The fog head of our robot is a thin formed PVC funnel that stands on the cabinet's roof, and a vertical riser pipe brings fog up into it. We need the piece in the funnel's foot that holds the head down and seals it to the riser.

Datum: the top of the funnel's floor, on the riser's axis.
- Inside of the foot: 79.7 mm square, corners R20.8, widening upward.
- Riser: 60 mm outside, top at 17 mm. It comes up through a 62 mm hole in the funnel's floor. It is sealed by an O-ring, 60 × 2.5, which needs 0.5 mm of squeeze. Condensate must run back into the riser.
- Three 3.5 mm tapping screws come up from below at (28, ±28) and (−28, 28), reaching 11 mm.
- Cables rise through a 9 mm seal at (−28, −28).

The head weighs about 1.5 kg and lifts off for service. Peroxide fog; 100 a year.

The funnel's wall is too thin for screws or a seal seat, so its foot gets a solid block. PVC cements to PVC and stands peroxide. Cut from plate on the router, it needs no mould.

The block is 79.1 mm square with matching corners, which leaves 0.3 mm a side for cement at the floor. The funnel widens, so this gap opens to 1–2.5 mm at the block's top, too wide for cement: the joint is made on the underside and low on the sides. The block is 20 mm high, so the riser ends 3 mm below its top: condensate from the funnel runs over the edge and, once the gaps round the block and the riser have filled, into the pipe.

The bore is 60.6 mm, an easy fit on the riser. At the bottom it opens to 64 mm for 3.4 mm. That leaves 2 mm beside the pipe for the 2.5 mm ring, hence the 0.5 mm squeeze, with height to spare for the ring to spread.

Three 2.8 mm pilot holes, 14 mm deep, take the screws and stay blind, so no fog leaks along them. They sit in the corners, where the wall is thickest; the fourth corner has the 9 mm cable way.

The part in build123d (millimetres):

```python
"""Neck collar. Cemented into the foot of the funnel, which is called the neck here."""

from build123d import *

CAB_TOP = 1250
CAP_LOW = 1367
NECK_ROWS = [(CAB_TOP, 86, 86, 24), (1280, 89, 90, 22), (1300, 94, 96, 20), (1320, 108, 114, 18), (1340, 138, 154, 17), (1355, 170, 202, 16), (CAP_LOW, 208, 260, 16), (1374, 234, 300, 16)]  # the funnel's outside: height over the ground, width, length, corner
NECK_WALL = 3.15
NECK_SCREW = 28
NECK_WAY_D = 9
COLLAR_H = 20
RISER_D = 60
HIGH = (Align.CENTER, Align.CENTER, Align.MAX)
UP = (0, 0, 1)
DOWN = (0, 0, -1)
LEFT = (1, 0, 0)
REAR = (0, 1, 0)
SIDES = (1, -1)


def facing(x, y, z, way=UP, across=None):
    """A plane through the point, that looks the given way."""
    return Plane((x, y, z), x_dir=across or (REAR if abs(way[0]) > 0.5 else LEFT), z_dir=way)


def at(x, y, z, way=UP, across=None):
    return Location(facing(x, y, z, way, across))


def four(x, y, centre=(0, 0)):
    return [(centre[0] + a * x, centre[1] + b * y) for a in SIDES for b in SIDES]


def on(z, points, way=UP):
    return [at(x, y, z, way) for x, y in points]


def drill(d, depth, *places):
    """Holes sunk from each place."""
    with Locations(*places):
        Cylinder(d / 2, depth, align=HIGH, mode=Mode.SUBTRACT)


def pierce(d, points):
    """Round holes in a sketch."""
    with Locations(*points):
        Circle(d / 2, mode=Mode.SUBTRACT)


COLLAR_BORE = RISER_D + 0.6
SEAL_SEAT = (RISER_D + 4, 3.4)
COLLAR_PILOT = (2.8, 14)
*COLLAR_SCREWS, COLLAR_WAY = four(NECK_SCREW, NECK_SCREW)

(_, width, _, r), inset = NECK_ROWS[0], NECK_WALL + 0.3
with BuildPart() as collar:
    with BuildSketch():
        RectangleRounded(width - 2 * inset, width - 2 * inset, r - inset)
        Circle(COLLAR_BORE / 2, mode=Mode.SUBTRACT)
        pierce(NECK_WAY_D, [COLLAR_WAY])
    extrude(amount=COLLAR_H)
    drill(*SEAL_SEAT, at(0, 0, 0, DOWN))
    drill(*COLLAR_PILOT, *on(0, COLLAR_SCREWS, DOWN))

result = collar.part
```
